The bow of an unmanned ship has a hood that keeps seas off the mooring gear. Design its starboard side plate; one is needed.

Datum: the butt with the next plate aft, the centreline and the base line. The lower edge lies on the ship's side at 11.30 m height: 7.40 m off centre for the first 1.04 m, then along a tangent arc of 35.5 m radius, narrowing forward. The plate aft of the butt is flat, leans inward 0.4 mm per mm of height, and ends at 12.0 m. The hood's roof plate meets yours in a seam that starts on the lower edge 15.19 m forward and rises aft.

Inside, a mast platform lies at 14.2 m from 8.24 m forward, and should be sunk behind the plate's edge. Aft of 4 m the edge must stay at 12.0 m, to match the port side, where a mooring arm swings out to the quay. Expect spray and wind.

The plate has to follow a curved deck line, yet I want no double curvature, because that would need pressing over a former. So its surface is made of parallel straight lines rising from the arc. They lean inward 0.4 per unit of height, which lines up with the flat plate aft, and aft by 0.35. It can then be developed flat, cut from 12 mm S355 and rolled along those lines.

The top edge runs level at 12.0 m, climbs from about 5 m forward to a shoulder at 14.9 m height, 8.84 m forward, and then rises gently to the roof seam. Where the platform begins, the edge stands 0.2 m over it, and at the rounded shoulder about 0.5 m. The foot of the climb is rounded to 2.5 m and the shoulder to 4 m; the curve starts 4.2 m forward, so the edge is level as far as it must be.

All edges are cut square to the surface for welding.

CAD program (CadQuery, mm):

```python
"""Starboard hood cheek. X runs forward from the ship's stern, with the butt at x = 56160; Y runs to port from the centreline, and Z up from the base line. The moulded form is the plate's inside."""

import cadquery as cq

FAR = 100000
SHELL = 12
CAP = 20
HALF = 7400
BOW_START, STEM = 57200, 78900
BOW_R = ((STEM - BOW_START) ** 2 + HALF ** 2) / (2 * HALF)
KNUCKLE = 11300
RIM = 12000
CHEEK_AFT, CHEEK_IN = 0.35, 0.4  # lean of the hood's cheeks, per mm of height
CHEEK_WAY, ROOF_WAY = cq.Vector(-CHEEK_AFT, -CHEEK_IN, 1), cq.Vector(-1.8, 0.23, 1)  # the straight lines of cheek and roof. Both rise from the knuckle, and they run into each other within 12 degrees
HOOD_FOOT, HOOD_SHOULDER, HOOD_PEAK, HOOD_BLENDS = (61200, RIM), (65000, 14900), (72200, 15750), (2500, 4000)  # the hood's top edge, in x and z; its radii at foot and shoulder
FRAME = 2080
BOW_BUTT = 27 * FRAME

# The deck line at the knuckle, drawn out along the cheek's lean.
deck_line = (
    cq.Workplane("XY", origin=(0, 0, KNUCKLE))
    .moveTo(0, 0)
    .lineTo(0, HALF)
    .lineTo(BOW_START, HALF)
    .tangentArcPoint((STEM, 0), relative=False)
    .close()
)
rise = HOOD_PEAK[1] + CAP - KNUCKLE
cheek = cq.Workplane(obj=cq.Solid.extrudeLinear(deck_line.val(), [], CHEEK_WAY * rise))

# Cheek and roof are both drawn out from the deck line's circle, so they meet in a plane through its centre.
centre, apart = cq.Vector(BOW_START, HALF - BOW_R, KNUCKLE), CHEEK_WAY - ROOF_WAY
seam = cq.Plane(centre, normal=(CHEEK_WAY + ROOF_WAY).cross(apart.cross(cq.Vector(0, 0, 1))))
roof_side = cq.Workplane(seam).rect(2 * FAR, 2 * FAR).extrude(FAR)

# The hood's side view, forward of the butt and below the top edge.
outline = (
    cq.Workplane("XZ")
    .polyline([(BOW_BUTT, 0), (BOW_BUTT, RIM), HOOD_FOOT, HOOD_SHOULDER, HOOD_PEAK, (HOOD_PEAK[0], 0)])
    .close()
    .extrude(-2 * HALF)
)
for (x, z), radius in zip((HOOD_FOOT, HOOD_SHOULDER), HOOD_BLENDS):
    outline = outline.edges(cq.selectors.NearestToPointSelector((x, HALF, z))).fillet(radius)

cheek = cheek.cut(roof_side).intersect(outline)
faces = cheek.faces().filter(lambda f: f.normalAt().y > 0.02).vals()

# Plating on faces of the moulded form; its edges stand square to it, as they are cut.
plate = cq.Workplane(obj=faces[0].thicken(SHELL))
for face in faces[1:]:
    plate = plate.union(cq.Workplane(obj=face.thicken(SHELL)))

result = plate.mirror("XZ")
```
